- Covers and aims a small camera on the outside of a driverless sweeper. Three identical ones are wanted: one at the front and one on each roof shoulder.
- Datum: centre of the mounting face.
- The mounting faces slope down and outward by 30° on the shoulders and 35° at the front. The shoulders are flat for only 70 mm down the slope; lengthways there is room for 200 mm.
- The camera should look outward, within 10° of level.
- Camera: 19.8 mm across, 13 mm deep behind its collar, pushed in from outside and bonded.
- Its cable comes up through a 16 mm hole, 14 mm up the slope from the datum.
- No screws may pierce the roof here.
- Sun, rain and washing down.
- 450 a year.

Aim sets the shape. The front face leans back so that its normal stands 38° above the mounting face. On the 30° shoulders the camera then looks about 8° above level, and on the 35° front about 3°.

The foot is 64 mm wide, which stays on the shoulder's 70 mm flat, and 156 mm long. The housing is 31 mm high and hollow, and its open underside covers the cable hole.

With 450 a year of one shape, a small injection mould in ASA is worthwhile. The wall is 3 mm throughout. Every side slopes inward toward the top, so the part leaves a plain two-part mould without slides. The 20 mm camera hole lies across that direction, so it is drilled afterwards.

The sloping walls end in a rim 3 to 5 mm wide, which is bonded to the painted surface. The top edge is rounded to 4 mm.

The model, in FreeCAD:

```python
"""Camera housing."""

import math
import FreeCAD as App
import Part
from FreeCAD import Vector

Y, Z = Vector(0, 1, 0), Vector(0, 0, 1)

SHELL = 3
CAMERA_SHAPE = ((156, 64), (76, 28), 31, 6)
CAMERA_D = 20


def rounded_rectangle(length, width, radius, centre):
    """A level rectangle's wire with rounded corners."""
    x, y = length / 2 - radius, width / 2 - radius
    corners = (Vector(x, y, 0), Vector(-x, y, 0), Vector(-x, -y, 0), Vector(x, -y, 0))
    arcs = [Part.makeCircle(radius, centre + c, Z, 90 * i, 90 * i + 90) for i, c in enumerate(corners)]
    edges = []
    for i, arc in enumerate(arcs):
        following = arcs[(i + 1) % 4]
        edges += [arc, Part.makeLine(arc.Vertexes[-1].Point, following.Vertexes[0].Point)]
    return Part.Wire(edges)


def frustum(shape, wall=0):
    """Its outer body, or the hollow behind a wall; its top edge is rounded."""
    (length, width), (top_length, top_width), height, shift = shape
    inset = lambda narrowing, z: narrowing * z / height + wall * math.hypot(1, narrowing / height)
    profiles = []
    for z in (0, height - wall):
        x, front, back = (inset(n, z) for n in ((length - top_length) / 2, (width - top_width) / 2 + shift, (width - top_width) / 2 - shift))
        profiles.append(rounded_rectangle(length - 2 * x, width - front - back, 8 - wall, Vector(0, (front - back) / 2, z)))
    body = Part.makeLoft(profiles, True, False)
    top_edges = [e for e in body.Edges if e.CenterOfMass.z > height - wall - 0.01]
    return body.makeFillet(SHELL + 1 - wall, top_edges)


def slant(shape, z):
    """A point on a frustum's front, and the way out of it."""
    (length, width), (top_length, top_width), height, shift = shape
    foot, head = width / 2, top_width / 2 - shift
    return Vector(0, -(foot + (head - foot) * z / height), z), Vector(0, -height, foot - head).normalize()


CAMERA_IN = slant(CAMERA_SHAPE, 17)


def camera_body(wall):
    return frustum(CAMERA_SHAPE, wall)


part = camera_body(0).cut(camera_body(SHELL))
origin, out = CAMERA_IN
part = part.cut(Part.makeCylinder(CAMERA_D / 2, 3 * SHELL, origin - out * (1.5 * SHELL), out))

result = part
Part.show(result)
```
